- The turning outer ring of a brushless motor. It holds the magnets and closes their magnetic circuit.
- Datum: height above the propeller arm's axis, on the motor's axis.
- Magnets: a ring, 114.9 mm outside, from 61 to 80 mm. There are 42, each 7 mm wide, with about 1 T at their backs.
- Above them the motor's bell enters with a 114.95 mm spigot, from 80 to 84 mm. The bell is 120 mm outside and rests on the ring's top.
- Below, a fixed flange ends at 57 mm and must not be touched.
- Torque 12 N m at most, speed 4,300 rpm, magnets 125 g.
- Damp air and dust.
- 900 a year.

The magnets' flux has to return through this ring, so it must be iron; aluminium would leave the circuit open. Mild steel S235 serves and is cheap.

Half of each magnet's flux passes through the wall. From 3.5 mm of magnet at 1 T, a 2.5 mm wall carries 1.4 T, short of saturation. That gives 120 mm outside on a 115 mm bore, flush with the bell.

The ring is 25 mm long, from 59 to 84 mm. It covers the magnets, takes the whole spigot and clears the fixed flange by 2 mm.

Strength isn't the limit. The magnets' pull at full speed adds about 4 MPa, and 12 N m puts less than 0.2 MPa on the bell's bond.

Magnets and bell are bonded in, which needs a true bore, so it is turned in one setting, with 0.3 mm chamfers to lead the parts in. Paint keeps rust off; the bonded faces stay bare.

CAD program (OpenSCAD, mm):

```openscad
// Rotor ring.

$fn = 360;

MOTOR_D = 120;
RING_BORE = 115;
RING_Z = 59;
RING_TOP = 84;
RING_EDGE = 0.3;

// A ring about z, with both edges of its bore chamfered.
module ring(outside, bore, height, edge) {
    rotate_extrude()
        polygon([
            [bore / 2 + edge, 0],
            [outside / 2, 0],
            [outside / 2, height],
            [bore / 2 + edge, height],
            [bore / 2, height - edge],
            [bore / 2, edge]
        ]);
}

translate([0, 0, RING_Z])
    ring(MOTOR_D, RING_BORE, RING_TOP - RING_Z, RING_EDGE);
```
